- Shields the outboard side of one quadcopter rotor; goes on and off by hand.
- Datum: rotor axis; r outboard along the guard's centre line; z up from the body's joint (mm).
- Blades: radius 62; underside at z 14 near r 23, rising to 20.6 at the tip.
- Pod: underside z -4.5. Socket at r 15.8: bore 4.05 up to z 0, bore 3.2 from z 4 to 8.2. Ledges beside it, 2.3 to 4.2 either way, tops at z 2.3, with slots 3.7 x 2 beyond them.
- Gear cover: radius 12.4 below the pod. Its screw ears, radius 1.8, sit 14.1 from the axis at 33° on one side and 40° on the other; the sides swap between corners.
- Outer limit r 95; ground at z -25.5.
- A wall bump at 0.8 m/s, or 4 N inward at the rim, must not reach the blades.
- 200,000 a year, one type for all corners.

The guard must bend and come back, so it is moulded in polypropylene.

The rim is a 2.4 mm rod at radius 78.2 and z 16.4, about 15 mm outside the tips and just below them. Three 2.1 mm spokes stay low under the blades and climb beyond the tips, about 11 mm clear of them. A 4 N push at the rim acts 22 mm above the spokes' roots: 88 N·mm. Keels under the spokes, up to 5.1 mm below the rod's centre, stiffen them where this moment is carried.

The peg is 4 mm at its root and 3.15 at its tip, so the socket's two bores hold it against tilting. Two hooks catch the ledges by 0.5 mm. Their barbs slope underneath, so a firm pull frees them.

The hub is cut back by 2.9 mm radius round each screw ear. That covers both ear positions, and one mould serves all four corners.

The part in build123d (millimetres):

```python
"""Guard."""

import functools
from copy import deepcopy
from math import asin, atan2, cos, hypot, radians, sin, sqrt, tan
from build123d import *

DRAFT = 0.6  # degrees, on ribs, bosses and bores
ARM_DEPTH = 4.5  # of each shell
LOBE_R = 12.6
LOBE_AT = 8.3
POD_TOP = 8.2
PEG_AT, PEG_D = 15.8, 3.2  # the guard's peg
PEG_ROOT_D, PEG_SEAT, PEG_SLEEVE = 4, 0, 4  # its root, the top of the root's seat, and the mouth of the sleeve for its tip
LEDGE_Y, LEDGE_Z, HOOK_W, HOOK_T, HOOK_BARB = 4.2, 2.3, 3.2, 1.3, 0.5  # the guard's two hooks snap over ledges beside the peg
EAR_R = 14.1
EAR_ANGLE = 36.5
TAIL_EAR = 24.5
EARS = [(EAR_R * cos(radians(a)), EAR_R * sin(radians(a))) for a in (EAR_ANGLE, -EAR_ANGLE)] + [(-TAIL_EAR, 0)]
COVER_R = 12.4
PROP_Z = 21
GUARD_R, GUARD_ROD, GUARD_SPOKE, GUARD_CORNER = 78.2, 2.4, 2.1, 6.5
SPOKE_ROOT, SPOKE_ANGLE = (15.6, 7.3), 39.7
GUARD_HUB_T, GUARD_HUB_W, GUARD_FLAT = 4, 18.6, 23
GUARD_Z = -ARM_DEPTH - 1.2
GUARD_RISE = [(100, 21), (24, 46), (4, -67)]  # from the side the spokes stay low under the blades and rise beyond their tips: (radius, turn)
KEEL_T, KEEL_DEPTH = (1.2, 0.95), 5.3  # the keel under each spoke: its thickness at root and edge, and its greatest depth
KEEL = [(15, 4.5), (23, 5.1), (40, 4.7), (58, 4), (67, 3), (72, 0.7)]  # (radius, depth)
GUSSET_R, PEG_TIP, PEG_PLAY, PEG_CORE = 3, POD_TOP - 1.3, 0.05, 1.8


def at_each(frames, *solids):
    return [frame * deepcopy(solid) for frame in frames for solid in solids]


def ring(points, z):
    return Wire.make_polygon([(x, y, z) for x, y in points])


def ruled(wires):
    """A straight loft through the wires, with true planes where its sides are flat."""
    faces = Solid.make_loft(wires, True).faces()
    for n, face in enumerate(faces):
        if face.geom_type == GeomType.BSPLINE:
            a, b, c, d = (face.position_at(u, v) for u, v in ((0, 0), (1, 0), (1, 1), (0, 1)))
            if (face.position_at(0.5, 0.5) - (a + b + c + d) / 4).length < 1e-7 and abs((b - a).cross(d - a).normalized().dot(c - a)) < 1e-7:
                faces[n] = Face(Wire.make_polygon([a, b, c, d]))
    return Solid(Shell(faces))


def rib(x0, x1, y0, y1, root, tip, draft=DRAFT):
    """A block of these sizes at its tip, which grows toward its root."""
    (x0, x1), (y0, y1), grow = sorted((x0, x1)), sorted((y0, y1)), abs(tip - root) * tan(radians(draft))
    return ruled([ring([(x0 - g, y0 - g), (x1 + g, y0 - g), (x1 + g, y1 + g), (x0 - g, y1 + g)], z) for g, z in ((grow, root), (0, tip))])


def post(x, y, d, root, tip, draft=DRAFT):
    """A boss or core pin of this diameter at its tip, which grows toward its root."""
    plane, length = Plane((x, y, root), x_dir=(1, 0, 0), z_dir=(0, 0, tip - root)), abs(tip - root)
    return Solid.make_cone(d / 2 + length * tan(radians(draft)), d / 2, length, plane) if draft else Solid.make_cylinder(d / 2, length, plane)


def mitre(a, b, c, offset):
    """The corner b of a path, moved to the right of it."""
    normals = [((q[1] - p[1]) / (n := hypot(q[0] - p[0], q[1] - p[1])), (p[0] - q[0]) / n) for p, q in ((a, b), (b, c))]
    reach = offset / (1 + normals[0][0] * normals[1][0] + normals[0][1] * normals[1][1])
    return tuple(b[i] + reach * (normals[0][i] + normals[1][i]) for i in (0, 1))


def inward(profile, wall):
    """The profile of the room behind a wall. It runs on past the rim."""
    if not wall:
        return profile
    (i0, z0), (i1, z1) = profile[:2]
    lean = (i1 - i0) / (z1 - z0)
    path = [(i0 - 3 * lean, z0 - 3), (i0 - 2 * lean, z0 - 2), *profile[1:], (profile[-1][0] + 1, profile[-1][1])]
    first, *rest = [mitre(a, b, c, wall) for a, b, c in zip(path, path[1:], path[2:])]
    if len(rest) > 1 and rest[-1][1] < rest[-2][1] + 0.1:  # a small edge break leaves a plain corner inside
        rest[-2:] = [(first[0] + lean * (rest[-1][1] - first[1]), rest[-1][1])]
    return [(first[0] + lean * (z0 - 1 - first[1]), z0 - 1), *rest]


def turned(profile, wall=0, way=1):
    """A round body on a profile of (radius, height). With a wall: the room in it."""
    path = [(-i, 0, way * z) for i, z in inward([(-r, z) for r, z in profile], wall)]
    return Solid.revolve(Face(Wire.make_polygon([(0, 0, path[0][2]), *path, (0, 0, path[-1][2])])), 360, Axis.Z)


def side_prism(points, x0, x1):
    """A prism along x on points of (y, z)."""
    return Solid.extrude(Face(Wire.make_polygon([(x0, y, z) for y, z in points])), (x1 - x0, 0, 0))


def guard_height(r):
    """The height of the rods' centres at r from the rotor's axis."""
    start, z, slope = GUARD_FLAT, GUARD_Z, 0
    for radius, turn in GUARD_RISE:
        radius, end = radius * turn / abs(turn), slope + radians(turn)
        run = min(max(r - start, 0), radius * (sin(end) - sin(slope)))
        z += radius * (cos(slope) - cos(asin(sin(slope) + run / radius)))
        start, slope = start + radius * (sin(end) - sin(slope)), end
    return z


def guard_knees():
    """The radii at which the arcs of a spoke begin and end."""
    radii, slope = [GUARD_FLAT], 0
    for radius, turn in GUARD_RISE:
        radii.append(radii[-1] + radius * abs(sin(radians(slope + turn)) - sin(radians(slope))))
        slope += turn
    return radii


def guard_spot(r):
    return Vector(r, 0, guard_height(r))


def spoke_path(start, end):
    """A spoke's centre line along x."""
    knees = guard_knees()
    radii = [start, *[r for r in knees if r < end - 0.1], end]
    return Wire([Edge.make_three_point_arc(*map(guard_spot, (a, (a + b) / 2, b))) if knees[0] <= a < knees[-1] else Edge.make_line(guard_spot(a), guard_spot(b)) for a, b in zip(radii, radii[1:])])


def rod(path, *sizes):
    """A round rod along a path, of one diameter or from one to another."""
    circles = [Wire.make_circle(d / 2, Plane(path @ t, x_dir=(0, 0, 1), z_dir=path % t)) for t, d in enumerate(sizes)]
    return Solid.sweep_multi(circles, path) if len(circles) > 1 else Solid.sweep(Face(circles[0]), path)


def spoke(start, end):
    """A rod with a drafted keel under it, which runs out toward the rim."""
    section = [(start, s * t / 2, GUARD_Z - depth) for t, depth, s in ((KEEL_T[0], 0, 1), (KEEL_T[0], 0, -1), (KEEL_T[1], KEEL_DEPTH, -1), (KEEL_T[1], KEEL_DEPTH, 1))]
    keel = Solid.sweep(Face(Wire.make_polygon(section)), spoke_path(start, KEEL[-1][0]))
    edge = [guard_spot(r) + (guard_spot(r + 0.01) - guard_spot(r)).normalized().rotate(Axis.Y, 90) * depth for r, depth in KEEL]
    side = Wire([Edge.make_spline(edge), *Wire.make_polygon([edge[-1], (edge[-1].X, 0, PROP_Z), (edge[0].X, 0, PROP_Z), edge[0]], close=False).edges()])
    return rod(spoke_path(start, end), GUARD_SPOKE) + (keel & Solid.extrude(Pos(0, -GUARD_SPOKE) * Face(side), (0, 2 * GUARD_SPOKE, 0)))


def guard_corner(centre, begin, end, side):
    """The centre line from a side spoke to the rim, on an arc in plan."""
    lifted = lambda t: Vector((p := centre + Vector(cos(a := begin + (end - begin) * t), sin(a)) * GUARD_CORNER).X, side * p.Y, guard_height(p.length))
    return Edge.make_spline([lifted(k / 6) for k in range(7)], [lifted(t + 1e-5) - lifted(t - 1e-5) for t in (0, 1)])


def hook_windows():
    """The openings in the hub through which the undersides of the barbs are formed. These slope at 60 degrees to the pull, so that a hand draws the guard off."""
    foot = -ARM_DEPTH - GUARD_HUB_T - 0.3
    corners = [((0.4, -1.7, foot), (0.4, 0.3, foot)), ((0.1, -1.1, LEDGE_Z + 0.75), (0.1, 0.1, LEDGE_Z + 0.05))]  # (beside the hook, past the ledge, height)
    return [ruled([Wire.make_polygon([(PEG_AT + side * (HOOK_W / 2 + x), s * (LEDGE_Y + y), z) for side, (x, y, z) in ((1, a), (1, b), (-1, b), (-1, a))]) for a, b in corners]) for s in (1, -1)]


@functools.cache
def make_guard():
    root, way = Vector(SPOKE_ROOT), Vector(cos(radians(SPOKE_ANGLE)), sin(radians(SPOKE_ANGLE)))
    beside = root + Vector(way.Y, -way.X) * GUARD_CORNER
    length = sqrt(beside.dot(way) ** 2 - beside.length ** 2 + (GUARD_R - GUARD_CORNER) ** 2) - beside.dot(way)
    centre = beside + way * length
    end, begin = atan2(centre.Y, centre.X), radians(SPOKE_ANGLE + 90)
    corners, knee = [guard_corner(centre, begin, end, s) for s in (1, -1)], root + way * length
    rim = Edge.make_three_point_arc(corners[0] @ 1, (GUARD_R, 0, guard_height(GUARD_R)), corners[1] @ 1)
    inner, reach = GUARD_R - GUARD_ROD / 2, GUARD_SPOKE / 2 + GUSSET_R
    foot = sqrt((inner - GUSSET_R) ** 2 - reach ** 2)
    with BuildPart() as gusset:
        with BuildSketch(Plane.XY.offset(guard_height(GUARD_R) - 0.6)):
            Polygon((foot + 0.7, -reach + 0.3), (GUARD_R - 0.2, -reach + 0.3), (GUARD_R - 0.2, reach - 0.3), (foot + 0.7, reach - 0.3), align=None)
            with Locations((foot, reach), (foot, -reach)):
                Circle(GUSSET_R + 0.35, mode=Mode.SUBTRACT)
        extrude(amount=1)
    with BuildPart() as guard:
        # The hub lies under the pod and plugs into it
        with BuildSketch(Plane.XY.offset(GUARD_Z)) as hub:
            with Locations((LOBE_AT, 0)):
                Circle(LOBE_R - 0.4)
            Circle(COVER_R + 0.5, mode=Mode.SUBTRACT)
            with Locations(*EARS[:2]):
                Circle(2.9, mode=Mode.SUBTRACT)
            with Locations((EARS[0][0] + 1.4, 0)):
                Rectangle(2 * LOBE_R, GUARD_HUB_W, align=(Align.MIN, Align.CENTER), mode=Mode.INTERSECT)
        extrude(amount=-ARM_DEPTH - GUARD_Z)
        extrude(hub.sketch, amount=-ARM_DEPTH - GUARD_HUB_T - GUARD_Z, taper=DRAFT)
        # The spokes' keels keep the blades clear in a bump of 4 N or 0.8 m/s
        add(spoke(PEG_AT + 1.5, GUARD_R))
        origin = knee - way * knee.length
        add(at_each([Location((origin.X, s * origin.Y, 0), (0, 0, s * SPOKE_ANGLE)) for s in (1, -1)], spoke(PEG_AT, knee.length)))
        add([rod(path, GUARD_SPOKE, GUARD_ROD) for path in corners] + [rod(rim, GUARD_ROD)])
        add(gusset.part)
        # The peg is held at its root by the lower shell and at its tip by the upper one
        tip = (PEG_D - PEG_PLAY) / 2
        add(Pos(PEG_AT, 0) * turned([(PEG_ROOT_D / 2, -ARM_DEPTH), (PEG_ROOT_D / 2 - 0.04, PEG_SEAT), (tip + 0.03, PEG_SLEEVE), (tip, PEG_TIP - 0.5), (tip - 0.45, PEG_TIP)]))
        hook = [(-HOOK_BARB, -ARM_DEPTH), (-HOOK_BARB, LEDGE_Z + 0.7), (0.3, LEDGE_Z + 2.1), (HOOK_T - 0.1, LEDGE_Z + 2.1), (HOOK_T + 0.3, -ARM_DEPTH)]  # (past the ledge, height)
        flanks = rib(PEG_AT - HOOK_W / 2, PEG_AT + HOOK_W / 2, -LOBE_R, LOBE_R, -ARM_DEPTH, LEDGE_Z + 3)
        add([side_prism([(s * (LEDGE_Y + y), z) for y, z in hook], PEG_AT - HOOK_W, PEG_AT + HOOK_W) & flanks for s in (1, -1)])
        add(hook_windows(), mode=Mode.SUBTRACT)
        add(post(PEG_AT, 0, PEG_CORE, -ARM_DEPTH - GUARD_HUB_T, PEG_SEAT - 1), mode=Mode.SUBTRACT)
    return guard.part


result = make_guard()
```
